Three of these go into each reducer, 9,000 a year. A gear at one end turns the shaft at 600 rpm, and it makes two discs orbit by 1.5 mm, half a turn apart.

Heights are from the plane between the discs.
- Each disc rides on a roller and cage set, 26 bore and 11 long, centred at ±5.5. The rollers are 9.5 long and run directly on the shaft.
- Two tapered bearings, bore 17 and 12 wide, have their inner faces at ±12. A 0.8 mm washer lies inside each.
- The gear's hub fills +31 to +36. Its bore has nine splines, 15.5 across outside and 13 inside, and it is held both ways by 15 × 1 circlips.
- The robot's castings leave −35 to +50 free.

In a stop each roller set presses with 26.6 kN, and the gear brings 32 N m. Eccentrics, journals and spline must agree within 0.004, and the gear may not rock.

Rollers run on the shaft itself, so it needs a hard skin on a tough core: 16MnCr5, turned from bar, the eccentrics in offset jaws, then carburised up to the neck and ground.

The spline stays soft, but its flanks are ground first. Journals and eccentrics are then ground from those flanks, which puts every gear in time with its eccentrics. The flanks are 0.01 oversize, so the gear presses on without rocking. Above the upper circlip groove they are relieved, and the gear slides on in line.

The eccentrics are 26 across. Between them a groove 1.2 wide, down to 22, lets the wheel run out and stays clear of the rollers' track. The journals are 17.012, a press fit in the cones.

A neck of 10.8 separates journal and spline, for cutter and wheel to run out. It is the thinnest section: 32 N m gives 16 × 32,000 / (π × 10.8³) = 129 MPa.

The model, in CadQuery:

```python
"""Crankshaft, the gear's end up and the rear end down; the plane between the discs is at z = 34."""

from math import cos, radians, sin
import cadquery as cq

ECCENTRICITY = 1.5
EDGE = 0.5  # lead-in on bores, seats and outer edges
SMALL_EDGE = 0.3
PIN_L = 22
RING_Z0 = 23
RING_Z1 = RING_Z0 + PIN_L
RING_MID = (RING_Z0 + RING_Z1) / 2
DISC_ROOM = 1  # between the discs and the tapered bearings' inner faces
UNDER_Z = RING_Z1 + DISC_ROOM
PILLAR_Z = RING_Z0 - DISC_ROOM
TAPER_BORE = 17
TAPER_B = 12
CAM_D = 26
WASHER_T = 0.8
CAM_Z0, CAM_Z1 = PILLAR_Z + WASHER_T, UNDER_Z - WASHER_T
CRANK_Z0 = 9
CRANK_Z1 = 74.5
CENTRE_D, CENTRE_MOUTH, CENTRE_DEPTH = 2, 4.25, 4  # DIN 332 A2 in the rear end; the other end is held by its spline for grinding
JOURNAL_D = TAPER_BORE + 0.012  # m5, pressed into the cones
JOURNAL_Z1, JOURNAL_ROOT = UNDER_Z + TAPER_B, 0.5
CAM_RELIEF_D, CAM_RELIEF_W = 22, 1.2  # round groove between the eccentrics, where the wheel runs out, clear of the rollers' track
SPLINE_TEETH = 9
SPLINE_D = 15
SPLINE_GAP_R, SPLINE_ROOT, SPLINE_FLANK = 6.8, 1.3, 20
SPLINE_GRIP = 0.01  # on each flank of the shaft: pressed on with about 4 kN, the crank backed from the rear, so that the gear neither rocks nor adds backlash
SPLINE_LEAD = 0.04  # off each flank above the upper circlip, where the gear slides on before it is pressed
SPLINE_Z, NECK_D, NECK_ROOT = 62.5, 10.8, 0.6  # the neck lets cutter and wheel run out
SPLINE_RUNOUT = 0.4  # the gaps run on through the neck's radius, which leaves no fin under them
CLIP_GROOVE_D = 14.3
CLIP_GROOVE_W = 1.1
GEAR_Z, GEAR_W = 65, 8
GEAR_RECESS_DEPTH = 3
HUB_W = GEAR_W - GEAR_RECESS_DEPTH


def polar(r, angle):
    return r * cos(radians(angle)), r * sin(radians(angle))


SPLINE_ANGLES = [(k + 0.5) * 360 / SPLINE_TEETH for k in range(SPLINE_TEETH)]  # the gaps; a tooth stands on +x


def spline_gap(root, length=3):
    """One gap of the crank's spline, open toward +x: the flanks' outer ends and where they meet the root's radius."""
    x, y = polar(root, 90 + SPLINE_FLANK)
    out_x, out_y = polar(length, SPLINE_FLANK)
    side = [(SPLINE_GAP_R + x + out_x, y + out_y), (SPLINE_GAP_R + x, y)]
    return side + [(x, -y) for x, y in reversed(side)]


CLIP_GROOVES = (GEAR_Z - CLIP_GROOVE_W, GEAR_Z + HUB_W)

journal, core, neck, spline = JOURNAL_D / 2, CAM_RELIEF_D / 2, NECK_D / 2, SPLINE_D / 2
crank = (
    cq.Workplane("XZ")
    .moveTo(0, CRANK_Z0)
    .lineTo(journal - EDGE, CRANK_Z0)
    .lineTo(journal, CRANK_Z0 + EDGE)
    .lineTo(journal, CAM_Z0 - JOURNAL_ROOT)
    .tangentArcPoint((JOURNAL_ROOT, JOURNAL_ROOT))
    .lineTo(core, CAM_Z0)
    .lineTo(core, CAM_Z1)
    .lineTo(journal + JOURNAL_ROOT, CAM_Z1)
    .tangentArcPoint((-JOURNAL_ROOT, JOURNAL_ROOT))
    .lineTo(journal, JOURNAL_Z1 - EDGE)
    .lineTo(journal - EDGE, JOURNAL_Z1)
    .lineTo(neck + NECK_ROOT, JOURNAL_Z1)
    .tangentArcPoint((-NECK_ROOT, NECK_ROOT))
    .lineTo(neck, SPLINE_Z - NECK_ROOT)
    .tangentArcPoint((NECK_ROOT, NECK_ROOT))
    .lineTo(spline, SPLINE_Z)
    .lineTo(spline, CRANK_Z1 - SMALL_EDGE)
    .lineTo(spline - SMALL_EDGE, CRANK_Z1)
    .lineTo(0, CRANK_Z1)
    .close()
    .revolve(360, (0, 0), (0, 1))
)
for z in CLIP_GROOVES:
    groove = cq.Workplane("XY", origin=(0, 0, z)).circle(spline + 1).circle(CLIP_GROOVE_D / 2).extrude(CLIP_GROOVE_W)
    crank = crank.cut(groove)

# Eccentrics, half a turn apart
for x, z, end in ((ECCENTRICITY, CAM_Z0, "<Z"), (-ECCENTRICITY, RING_MID, ">Z")):
    cam = (
        cq.Workplane("XY", origin=(x, 0, z))
        .circle(CAM_D / 2)
        .extrude(RING_MID - CAM_Z0)
        .faces(end)
        .edges()
        .chamfer(SMALL_EDGE)
    )
    crank = crank.union(cam)
relief = (
    cq.Workplane("XZ")
    .pushPoints([(core + CAM_D / 2, RING_MID)])
    .slot2D(CAM_D, CAM_RELIEF_W)
    .revolve(360, (0, 0), (0, 1))
)
crank = crank.cut(relief)

# Spline, and its lead
for z, root in ((SPLINE_Z - SPLINE_RUNOUT, SPLINE_ROOT - SPLINE_GRIP), (CLIP_GROOVES[1], SPLINE_ROOT + SPLINE_LEAD)):
    a, b, c, d = spline_gap(root)
    gap = (
        cq.Workplane("XY", origin=(0, 0, z))
        .moveTo(*a)
        .lineTo(*b)
        .threePointArc((SPLINE_GAP_R - root, 0), c)
        .lineTo(*d)
        .close()
        .extrude(CRANK_Z1 - z)
    )
    for angle in SPLINE_ANGLES:
        crank = crank.cut(gap.rotate((0, 0, 0), (0, 0, 1), angle))

# Centre hole
crank = (
    crank.faces("<Z")
    .workplane(origin=(0, 0, CRANK_Z0))
    .cskHole(CENTRE_D, CENTRE_MOUTH, 60, CENTRE_DEPTH)
)

result = crank
```
